Below an exoskeleton's knee, the link from the drive must be joined to the shank tube, which lies further out. Distances are below the knee axis; z is the depth from the outer face toward the wearer, all in mm.

- Knee link: flat, 54 wide, lies on z = 44 and ends at 145. Four M5 screws come from the wearer's side at x ±19, at 118 and 137.
- Shank tube: 50 × 30 outside, wall 2.5, z 20 to 50, starting at 150. Two M4 screws enter at x ±12, 176, from z = 50; the M8 stud of a shin support at x 0, 162, from z = 20.
- A 2 mm cover lies flush with z = 0, down to 110: M3 at x ±18, 86 and 104.
- The thigh's plates, radius 75, turn above.
- Load: 1,000 N up the leg at z = 133, up to 152 ahead of the knee axis.
- The same piece serves both legs, 100 a year.

Seen from the tube's middle at z = 35, the load is 98 mm to one side, so the joint has to pass 98 Nm as well as 1,000 N of thrust.

A plug on the block enters the tube by 36 mm. It measures 44.7 × 24.7 mm, 0.15 mm a side under the bore for adhesive, and is solid except for its threads. At the M8 hole it sees about 26 MPa from this, and 19 MPa more when the load is 152 mm ahead, so 6061 is enough.

The thrust should not hang on screws. A 5 mm lip rises under the end of the link and takes it over 54 × 6 mm, and the tube butts against the block's lower shoulder.

I mill it from one block and cut the plug with the piece standing. The top stays 2 mm clear of the thigh plates. Pockets from the link's side hollow the body between the screws; over the cover's threads they leave a 12 mm floor, so those holes stay blind. The outer face has a few shallow recesses.

The model, in CadQuery:

```python
"""Knee block."""

import cadquery as cq

JOINT_R = 75
COVER_WALL = 2
LINK_Z = 44
NECK_W = 54
NECK_END = -145
KNEE_COVER_END = -110
TUBE_TOP = -150
NECK_SCREWS = [(x, y) for x in (-19, 19) for y in (-118, -137)]
KNEE_COVER_SCREWS = [(x, y) for x in (-18, 18) for y in (-86, -104)]
TUBE, TUBE_WALL, TUBE_Z, TUBE_SCREWS = (50, 30), 2.5, 20, [(-12, -176), (12, -176)]
SLIDER_Z = TUBE_Z + TUBE[1]
BRACKET_H = 24
PITCH = {2.5: 0.45, 3: 0.5, 4: 0.7, 5: 0.8, 6: 1, 8: 1.25, 10: 1.5}  # ISO 261, coarse


def level(z):
    return cq.Workplane("XY", origin=(0, 0, z))


def block(x0, x1, y0, y1, z0, z1, r=0):
    body = level(z0).center((x0 + x1) / 2, (y0 + y1) / 2).rect(x1 - x0, y1 - y0).extrude(z1 - z0)
    return body.edges("|Z").fillet(r) if r else body


def drilled(points, z, d, depth):
    return level(z).pushPoints(points).circle(d / 2).extrude(depth)


def tapped(points, z, size, depth, up=1):
    thread = drilled(points, z, size, up * depth)
    return thread.union(drilled(points, z, size - PITCH[size], up * (depth + 3 * PITCH[size])))


def tube_plug(y, length):
    return (
        cq.Workplane("XZ", origin=(0, y, TUBE_Z + TUBE[1] / 2))
        .rect(TUBE[0] - 2 * TUBE_WALL - 0.3, TUBE[1] - 2 * TUBE_WALL - 0.3)
        .extrude(length)
        .edges("|Y")
        .fillet(3)
    )


part = (
    block(-NECK_W / 2, NECK_W / 2, KNEE_COVER_END, -JOINT_R - 2, COVER_WALL, LINK_Z)
    .union(block(-NECK_W / 2, NECK_W / 2, TUBE_TOP, KNEE_COVER_END, TUBE_Z - 10, LINK_Z))
    .union(block(-NECK_W / 2, NECK_W / 2, TUBE_TOP, NECK_END, LINK_Z, SLIDER_Z))
    .union(tube_plug(TUBE_TOP, 36))
    .cut(block(-14, 14, -140, -79.5, 14, LINK_Z, 6.2))
    .cut(block(-14, 14, -107, -79.5, 4.5, LINK_Z, 6.2))
    .cut(block(-24.5, 24.5, -111, -79.5, 14, LINK_Z, 6.2))
)

# recesses of the outer face
part = part.cut(block(-19, 19, -146, -133, TUBE_Z - 10, TUBE_Z - 8.5, 2.2))
part = part.cut(level(TUBE_Z - 10).pushPoints([(-15.5, -119), (15.5, -119)]).slot2D(7 + 4.4, 4.4).extrude(1.5))

part = (
    part.cut(tapped(NECK_SCREWS, LINK_Z, 5, 12.5, up=-1))
    .cut(tapped(KNEE_COVER_SCREWS, COVER_WALL, 3, 8))
    .cut(tapped(TUBE_SCREWS, SLIDER_Z, 4, 13, up=-1))
    .cut(drilled([(0, TUBE_TOP - BRACKET_H / 2)], TUBE_Z, 8, TUBE[1]))
)

result = part
```
